Design the joint between a landing leg and the flat underside of a drone's hub. The datum is the point where the leg's axis meets that underside.

- The leg is a tube of 18 mm with a 0.8 mm wall. It leans 18.5° from square to the hub, foot outward, and ends 7.5 mm short of the datum along its axis.
- The hub is drilled 3.4 mm at four points: ±6.5 mm in the direction of lean, ±14.5 mm across it.
- Hard touchdown: 310 N straight up at the foot, 576 mm down the leg's axis.
- A bent leg must come out with a hand tool, without taking the joint off the hub.
- 480 a year; washed daily.

The foot stands 183 mm outward of the hub joint, so 310 N makes 57 N·m there. The flange turns about its outer edge and pulls on the two inner screws, with about 1.5 kN each. An M3 stainless screw yields near 2.2 kN.

The lean is built into the flange. It is a wedge, 22 × 36 mm in plan along the leg, 3.8 thick outside and 11.2 inside.

Below it a sleeve, 21 outside, holds the leg over 34 mm against a shoulder. A slit and one M3 screw near the mouth clamp it; loosen that and the leg draws out. The clamp's rib is cut away above the screw, where it would only add weight.

Milled 6061 suits 480 a year: the sleeve is cut standing, the lug from both sides, and the slanted face last on an angle plate.

CAD program (FreeCAD, mm):

```python
"""Leg socket. Its origin is where the leg's axis meets the hub's underside."""

import math
import FreeCAD as App
import Part
from FreeCAD import Vector

SLIP = 0.05
SLIT = 1.2
SAW_D = 40
PLATE = 1.2
HUB_LOW = 562
LEG_D = 18
LEG_LEAN = 18.5
LEG_LENGTH = 557
LEG_SLEEVE = 21
TEE_FLOOR = 11
FOOT_D = 30
LEG_RIB = 4.5
LEG_SCREW_X = 14.3
LEG_SOCKET_SCREW = -36
LEG_FLANGE = -7.5
LEG_SOCKET_HOLES = [(x, y) for x in (-6.5, 6.5) for y in (-14.5, 14.5)]
LEG_SOCKET_SLIT = ((24, -32), (24, -64))
UNDER_HUB = HUB_LOW - PLATE
LEG_RISE = (UNDER_HUB - FOOT_D / 2) / math.cos(math.radians(LEG_LEAN))
UP = Vector(0, 0, 1)
AFT = Vector(0, 1, 0)
FORE = Vector(0, -1, 0)
CLEAR = {2.5: 2.9, 3: 3.4, 4: 4.5, 5: 5.5}


def rod(at, way, d, length):
    return Part.makeCylinder(d / 2, length, at, way)


def lead_in(at, way, d, size=0.4):
    return Part.makeCone(d / 2 + size, d / 2, size, at, way)


def collar(z, d, half, reach, r):
    """A sleeve's section with its clamp rib along x, blended for the cutter."""
    cy = half + r
    cx = math.sqrt((d / 2 + r) ** 2 - cy ** 2)
    start = math.pi + math.atan2(cy, cx)
    middle = (start + 1.5 * math.pi) / 2

    def blend(angle, side):
        return Vector(cx + r * math.cos(angle), side * (cy + r * math.sin(angle)), z)

    corners = [Vector(cx, -half, z), Vector(reach, -half, z), Vector(reach, half, z), Vector(cx, half, z)]
    curves = [
        Part.Arc(blend(start, 1), Vector(-d / 2, 0, z), blend(start, -1)),
        Part.Arc(blend(start, -1), blend(middle, -1), corners[0]),
        Part.LineSegment(corners[0], corners[1]),
        Part.LineSegment(corners[1], corners[2]),
        Part.LineSegment(corners[2], corners[3]),
        Part.Arc(corners[3], blend(middle, 1), blend(start, 1)),
    ]
    return Part.Face(Part.Wire([c.toShape() for c in curves]))


def saw_cut(path):
    """The slit that a slitting saw leaves in the plane y = 0."""
    (u0, v0), (u1, v1) = path
    a, b = Vector(u0, -SLIT / 2, v0), Vector(u1, -SLIT / 2, v1)
    along = (b - a).normalize() * (SAW_D / 2)
    side = along.cross(AFT)
    curves = [
        Part.Arc(a + side, a - along, a - side),
        Part.LineSegment(a - side, b - side),
        Part.Arc(b - side, b + along, b + side),
        Part.LineSegment(b + side, a + side),
    ]
    return Part.Face(Part.Wire([c.toShape() for c in curves])).extrude(Vector(0, SLIT, 0))


def pinch_holes(x, z, half, d):
    """Clearance on the -y side of a slit, thread on the other."""
    at = Vector(x, 0, z)
    return [rod(at, FORE, CLEAR[d], half + 1), rod(at, AFT, d, half + 1)]


HUB_NORMAL = Vector(math.sin(math.radians(LEG_LEAN)), 0, math.cos(math.radians(LEG_LEAN)))  # as a leg sees it
LEG_SOCKET_TAPS = [Vector(x * HUB_NORMAL.z, y, -x * HUB_NORMAL.x) for x, y in LEG_SOCKET_HOLES]

flange, end, rib, half = LEG_FLANGE, -42, LEG_SCREW_X + 3.5, 11
rise = half * math.tan(math.radians(LEG_LEAN))

socket = collar(end, LEG_SLEEVE, LEG_RIB, rib, 4.2).extrude(Vector(0, 0, flange - end))

relief = Part.makeBox(rib + 5 - half, 2 * LEG_SLEEVE, -LEG_SOCKET_SCREW, Vector(half, -LEG_SLEEVE, LEG_SOCKET_SCREW + 5))
relief = relief.makeFillet(3.2, [e for e in relief.Edges if e.BoundBox.YLength > 2 * LEG_SLEEVE - 0.01])
socket = socket.cut(relief)

outline = [(-half, flange), (half, flange), (half, -rise), (-half, rise), (-half, flange)]
wedge = Part.Face(Part.makePolygon([Vector(x, -18, z) for x, z in outline])).extrude(Vector(0, 36, 0))
socket = socket.fuse(wedge).removeSplitter()

foot = Vector(0, 0, end)
cuts = [
    rod(foot, UP, LEG_D + SLIP, TEE_FLOOR + LEG_LENGTH - LEG_RISE - end),
    lead_in(foot, UP, LEG_D + SLIP, 0.3),
    rod(foot, UP, 15, 50),
    saw_cut(LEG_SOCKET_SLIT),
]
cuts += pinch_holes(LEG_SCREW_X, LEG_SOCKET_SCREW, LEG_RIB, 3)
cuts += [rod(at, -HUB_NORMAL, 3, 12) for at in LEG_SOCKET_TAPS]
for tool in cuts:
    socket = socket.cut(tool)

result = socket.removeSplitter()
Part.show(result)
```
